This is the body of a hand sheet shear; 1,000 a year, dry workshop, M10 bench bolts. Datum, in mm: x rearward from the lower blade's front, y left of centre, z above bench.

Lower blade 170×18×8: centre y3, z40.9; takes 5,400 N downward. M5 screws at y−62, 3, 68; M5 adjusters 8 either side.

Slide 172×16, centred y3: front x7.88, top z188, falls 13.2; right-hand gib room 6, M6 at x19, z84/162. Its rack sweeps y−31 to −11, z120–180, to x39. Stop pins 12×24 at y±71, z120, 7 proud.

Guide strips 4.5 thick under a 206×3 cover: M5 at y±94, z74/124/174 and on top at x25.5.

Shaft at z150, 30 mm pinion in front: two 23 mm bushes, flanges at x43 and x75, loaded to 13.7 kN.

Table underside z46: M5 at (−12,−95), (−38,−95), (−25,93), (−38,95).

Back stop: face x50, M5 at y±16, z97.

Offcuts drop out behind.

Blade, slide and shaft must stay true to each other under load, so I put all their seats in one iron casting. A thousand a year pays for a pattern. It is sand cast with 1 degree of draft and one core, then stress relieved before milling so that the ways stay straight. The core forms the offcut's window and runs on up the back to the shaft's height, because the boss and the back stop's pad stand out there and would lock an upright pattern in the sand.

The cheeks beside the slideway are 27 mm thick at its foot and, with the draft, about 25 mm at the top. A full-length ledge under the blade carries the 5,400 N. The seat's face, on the user's side of the blade, stands at x = −0.3, so the adjusters can push the blade rearward or let it come forward. Three channels, open to the front, let a key reach them under the table.

The shaft boss is 50 mm across and leaves 13.5 mm of iron round each bush. The table's land stands 1.5 mm above the rough foot, so only that land needs milling. Four 12 mm bench holes take the M10 bolts: two in rear lugs, two in pockets sunk below the table.

The model, in FreeCAD:

```python
"""Frame."""

import math

import FreeCAD as App
import Part
from FreeCAD import Vector

PITCH = {3: 0.5, 4: 0.7, 5: 0.8, 6: 1, 8: 1.25}
TAP_DEEP, DRILL_DEEP = 11.5, 14  # blind holes in the frame
DRAFT, EDGE_R, CORNER_R = 1, 3, 12
FRAME_W, FRAME_H, FRAME_BACK = 234, 193, 48
FOOT_X, FOOT_H, BED_Z, LAND_INSET = -50, 44.5, 46, 5
LUG_X, LUG_W, LUG_H = 84, 27, 22
ARCH_W, ARCH_H = 84, 8
WINDOW_W, WINDOW_Z, BED_BACK, MOUTH_W = 178, 64, 9, 181  # the offcut's way out
THROAT_W, THROAT_Z = 194, 27  # lets the cutter run past the ends of the blade's ledge
POCKET_X, POCKET_Y, POCKET_L, POCKET_W, POCKET_Z = -27, 47, 76, 26, 18  # under the table
NOTCH_Y, NOTCH_W, NOTCH_Z = 76, 11, 24
CHANNELS, CHANNEL_W, CHANNEL_Z = (-58, 0, 58), 40, 34  # a key reaches the gap screws under the table
BENCH_D = 12  # ISO 273 coarse, for M10
BENCH_HOLES = [(x, s * y) for x, y in ((68, (FRAME_W - LUG_W) / 2), (POCKET_X, 62)) for s in (-1, 1)]
WAY_W = 178
RELIEF_W, RELIEF_X = 120, 31  # between the ways, at the window's top
AXIS_Z, BOSS_D, BOSS_X, SPOT_D, SPOT_X = 150, 50, 75, 33, 43  # pinion bearing
PAD_W, PAD_H, PAD_Z, PAD_X = 56, 42, 93, 50  # back stop seat
SEAT_R, SEAT_X = 10, -0.3  # ends of the blade's seat; its face stands back, so that the gap can be set both ways
TABLE_T = 4
TABLE_Z = BED_Z + TABLE_T
TABLE_SCREWS = [(-12, -95), (-38, -95), (-25, 93), (-38, 95)]  # the left pair lies under the table's swinging fence
BLADE_L, BLADE_H, BLADE_T, BLADE_PITCH = 170, 18, 8, 65  # ground square, for four sharp edges
BLADE_GAP = 0.08
PLAY = 0.04
EDGE_DROP, BLADE_LET = 0.1, 0.2  # the lower blade lies under the table's level, the upper one behind the slide's face
GIB_ROOM = 6
GIB_SCREW_X = 19
GIB_SCREW_Z = (84, 162)
CUT_Y = GIB_ROOM / 2  # middle of slide and blades
SLIDE_T = 16
SLIDE_X = BLADE_T + BLADE_GAP - BLADE_LET
GUIDE_X, WAY_X = SLIDE_X - PLAY / 2, SLIDE_X + SLIDE_T + PLAY / 2
LOWER_Z = TABLE_Z - EDGE_DROP - BLADE_H / 2
BLADE_HOLES = [-BLADE_PITCH, 0, BLADE_PITCH]
GAP_SCREWS = [CUT_Y + u + v for u in BLADE_HOLES for v in (-8, 8)]  # they set the gap: each blade screw draws the blade onto the pair astride it
SCREW_Y, SCREW_Z, TOP_SCREW_X = 94, (74, 124, 174), 25.5
COVER_T = 3
COVER_W = 206
COVER_Z = 59.5
COVER_R = 4
COVER_ROOM = 0.5
FLANGE_BACK = 33.5
PIN_D = 12
PIN_L = 24
PIN_Y = 71
PIN_Z = 120
PIN_PROUD = 7
PIN_TIGHT = 0.01
MODULE = 2
TEETH = 12
SHIFT = 0.5
PITCH_R = MODULE * TEETH / 2
RACK_W = 20
RACK_T = 25
RACK_FLOOR = 6
RACK_Y = -PITCH_R - SHIFT * MODULE
RECESS, RECESS_X, RECESS_Y = (30, 66, 11), SLIDE_X + RACK_FLOOR + RACK_T + 1, RACK_Y + MODULE - RACK_W / 2  # the rack's run in the frame
BUSH_D = 23
BUSH_WALL = 1.5
RAIL_Z = 58
RAIL_H = 15
ANGLE_Y = 16
ANGLE_Z = 24
SIDES = (-1, 1)
SLOPE = math.tan(math.radians(DRAFT))
CORNERS = ((-1, -1), (1, -1), (1, 1), (-1, 1))
X, Y, Z = Vector(1, 0, 0), Vector(0, 1, 0), Vector(0, 0, 1)


def outline(corners):
    """A closed wire through corners, each a point and the radius of its round."""
    rounds = []
    for i, (p, r) in enumerate(corners):
        a = (corners[i - 1][0] - p).normalize()
        b = (corners[(i + 1) % len(corners)][0] - p).normalize()
        half = a.getAngle(b) / 2
        reach = r / math.tan(half)
        middle = p + (a + b).normalize() * (r / math.sin(half) - r)
        rounds.append((p + a * reach, middle, p + b * reach, r))
    edges = []
    for i, (start, middle, end, r) in enumerate(rounds):
        last = rounds[i - 1][2]
        if last.distanceToPoint(start) > 1e-6:
            edges.append(Part.LineSegment(last, start).toShape())
        if r:
            edges.append(Part.Arc(start, middle, end).toShape())
    return Part.Wire(edges)


def level(x, y, z, length, width, r=0):
    """A level rectangle about its middle, with round corners."""
    return outline([(Vector(x + i * length / 2, y + j * width / 2, z), r) for i, j in CORNERS])


def drafted(x, y, z, length, width, r, height, draft):
    """A block on a level rectangle; it widens upwards if the draft is positive."""
    grow = height * math.tan(math.radians(draft))
    top = level(x, y, z + height, length + 2 * grow, width + 2 * grow, r + grow if r else 0)
    return Part.makeLoft([level(x, y, z, length, width, r), top], True, True)


def bar(start, end, y, z, width, height, r):
    """A bar along x, with round edges; y and z are its middle."""
    section = outline([(Vector(start, y + i * width / 2, z + j * height / 2), r) for i, j in CORNERS])
    return Part.Face(section).extrude(X * (end - start))


def tapped(d, point, way, deep=TAP_DEEP, drilled=DRILL_DEEP):
    """The room of a blind tapped hole, from point along way."""
    core = (d - PITCH[d]) / 2
    thread = Part.makeCylinder(d / 2, deep, point, way)
    drill = Part.makeCylinder(core, drilled, point, way)
    tip = Part.makeCone(core, 0, 0.6 * core, point + way * drilled, way)
    return thread.fuse([drill, tip])


def frame_side(lug):
    """The casting seen from the side: foot, upright and, for the cheeks, the rear lug."""
    if lug:
        heel = [(LUG_X + 1, 0, 0), (LUG_X + 1, LUG_H, 0), (FRAME_BACK - LUG_H * SLOPE, LUG_H, EDGE_R)]
        toe = [(FOOT_X - 1, FOOT_H, 0), (FOOT_X - 1, 0, 0)]
    else:
        heel = [(FRAME_BACK, 0, 0)]
        toe = [(FOOT_X + FOOT_H * SLOPE, FOOT_H, 0), (FOOT_X, 0, 0)]
    upright = [
        (FRAME_BACK - FRAME_H * SLOPE, FRAME_H, EDGE_R + 1),
        ((FRAME_H - BED_Z) * SLOPE, FRAME_H, EDGE_R + 1),
        ((FOOT_H - BED_Z) * SLOPE, FOOT_H, 1),
    ]
    return Part.Face(outline([(Vector(x, 0, z), r) for x, z, r in heel + upright + toe]))


def frame_body():
    """The casting's outside with its pockets."""
    middle = (FRAME_W - LUG_W) / 2
    cheek = drafted((FOOT_X + LUG_X) / 2, middle, 0, LUG_X - FOOT_X, LUG_W, CORNER_R, FRAME_H + 1, -DRAFT)
    cheek = cheek.common(frame_side(True).extrude(Y * FRAME_W))
    cheek = cheek.makeFillet(EDGE_R, [e for e in cheek.Edges if e.BoundBox.ZMin > 1 and e.BoundBox.YLength < LUG_W / 2])
    core = frame_side(False).translated(Y * -middle).extrude(Y * (2 * middle))
    body = core.fuse([cheek, cheek.mirror(Vector(0, 0, 0), Y)]).removeSplitter()

    land = []
    for z, inset in ((FOOT_H, 0), (BED_Z, (BED_Z - FOOT_H) * math.tan(math.radians(30)))):
        front, back = FOOT_X + LAND_INSET + inset, BED_BACK / 2 - inset
        side, r = FRAME_W / 2 - LAND_INSET - inset, CORNER_R - LAND_INSET - inset
        land.append(outline([
            (Vector(front, -side, z), r),
            (Vector(back, -side, z), 0),
            (Vector(back, side, z), 0),
            (Vector(front, side, z), r),
        ]))
    body = body.fuse(Part.makeLoft(land, True, True)).removeSplitter()

    for s in SIDES:
        pocket = drafted(POCKET_X, s * POCKET_Y, POCKET_Z, POCKET_W - 2, POCKET_L - 2, 2 * EDGE_R, BED_Z - POCKET_Z + 1, 2 * DRAFT)
        pocket = pocket.makeFillet(2, [e for e in pocket.Edges if e.BoundBox.ZMax < POCKET_Z + 0.1])
        body = body.cut(pocket)
    for y in CHANNELS:
        x = POCKET_X + POCKET_W / 2 - 2 + FOOT_X / 2
        body = body.cut(drafted(x, y, CHANNEL_Z, -FOOT_X, CHANNEL_W, 0, BED_Z - CHANNEL_Z + 1, 2 * DRAFT))

    boss = Part.makeCylinder(BOSS_D / 2, BOSS_X - SPOT_X, Vector(SPOT_X, 0, AXIS_Z), X)
    pad = bar(SPOT_X, PAD_X, 0, PAD_Z, PAD_W, PAD_H, EDGE_R)
    body = body.fuse([boss, pad]).removeSplitter()
    back = next(f for f in body.Faces if f.CenterOfMass.x > SPOT_X and len(f.Wires) > 1)
    body = body.makeFillet(2.5, [e for w in back.Wires if not w.isSame(back.OuterWire) for e in w.Edges])
    return body.cut(drafted(0, 0, WINDOW_Z, 2 * RELIEF_X, RELIEF_W, EDGE_R, FRAME_H, DRAFT))


def frame_window():
    """The cored room: feed opening, the drop behind the bed and the arch under it."""
    drop = Part.makeBox(FRAME_BACK - BED_BACK, WINDOW_W, 2 * WINDOW_Z, Vector(BED_BACK, -WINDOW_W / 2, -WINDOW_Z))
    throat = bar(BED_BACK, FRAME_BACK, CUT_Y, (THROAT_Z + WINDOW_Z) / 2, THROAT_W, WINDOW_Z - THROAT_Z, EDGE_R)
    mouth = Part.Face(outline([
        (Vector(-0.2, -MOUTH_W / 2, BED_Z), 0),
        (Vector(-0.2, MOUTH_W / 2, BED_Z), 0),
        (Vector(-0.2, MOUTH_W / 2, WINDOW_Z), EDGE_R),
        (Vector(-0.2, -MOUTH_W / 2, WINDOW_Z), EDGE_R),
    ])).extrude(X * (2 * BED_BACK))
    arch = bar(FOOT_X, BED_BACK, 0, 0, ARCH_W, 2 * ARCH_H, ARCH_H - 1)
    return drop.fuse([throat, mouth, arch])


def blade_seat():
    """The lower blade's seat; its ledge carries the cutting force."""
    return bar(SEAT_X, BED_BACK, CUT_Y, LOWER_Z - BLADE_H / 2 + SEAT_R, BLADE_L + 1 + 2 * SEAT_R, 2 * SEAT_R, SEAT_R)


rebate = COVER_W + 2 * COVER_ROOM
rooms = [frame_window()]
# slideway
rooms.append(Part.makeBox(2 * WAY_X, WAY_W, FRAME_H, Vector(-WAY_X, -WAY_W / 2, BED_Z + BLADE_T)))
# rebates for guide strips and cover
rooms.append(bar(0, GUIDE_X, 0, COVER_Z - COVER_ROOM + FRAME_H / 2, rebate, FRAME_H, COVER_R + COVER_ROOM))
flange = level(0, 0, FRAME_H - COVER_T, 2 * (FLANGE_BACK + COVER_ROOM), rebate, COVER_R + COVER_ROOM)
rooms.append(Part.Face(flange).extrude(Z * COVER_T))
rooms.append(blade_seat())
for s in SIDES:
    rooms.append(bar(FOOT_X, POCKET_X, s * NOTCH_Y, BED_Z, NOTCH_W, 2 * (BED_Z - NOTCH_Z), NOTCH_W / 2))
rooms.append(bar(RELIEF_X, RECESS_X, RECESS_Y, AXIS_Z, *RECESS))

# pinion bearing
rooms.append(Part.makeCylinder(SPOT_D / 2, SPOT_X, Vector(0, 0, AXIS_Z), X))
rooms.append(Part.makeCylinder(BUSH_D / 2, BOSS_X - SPOT_X, Vector(SPOT_X, 0, AXIS_Z), X))
for x, way in ((SPOT_X, X), (BOSS_X, -X)):
    rooms.append(Part.makeCone(BUSH_D / 2 + BUSH_WALL, BUSH_D / 2, BUSH_WALL, Vector(x, 0, AXIS_Z), way))

for s in SIDES:
    rooms.append(Part.makeCylinder((PIN_D - PIN_TIGHT) / 2, PIN_L - PIN_PROUD + 1, Vector(WAY_X, s * PIN_Y, PIN_Z), X))
for x, y in BENCH_HOLES:
    rooms.append(Part.makeCylinder(BENCH_D / 2, BED_Z, Vector(x, y, 0), Z))
for z in GIB_SCREW_Z:
    rooms.append(Part.makeCylinder(3, FRAME_W - WAY_W, Vector(GIB_SCREW_X, -FRAME_W / 2, z), Y))
for y in GAP_SCREWS + [CUT_Y + u for u in BLADE_HOLES]:
    rooms.append(Part.makeCylinder(2.5, -POCKET_X, Vector(0, y, LOWER_Z), -X))

for x, y in TABLE_SCREWS:
    rooms.append(tapped(5, Vector(x, y, BED_Z), -Z))
for s in SIDES:
    for z in SCREW_Z:
        rooms.append(tapped(5, Vector(GUIDE_X, s * SCREW_Y, z), X))
    rooms.append(tapped(5, Vector(PAD_X, s * ANGLE_Y, RAIL_Z + RAIL_H + ANGLE_Z), -X))
    rooms.append(tapped(5, Vector(TOP_SCREW_X, s * SCREW_Y, FRAME_H - COVER_T), -Z))

frame = frame_body()
for room in rooms:
    frame = frame.cut(room)

result = frame.removeSplitter()
Part.show(result)
```
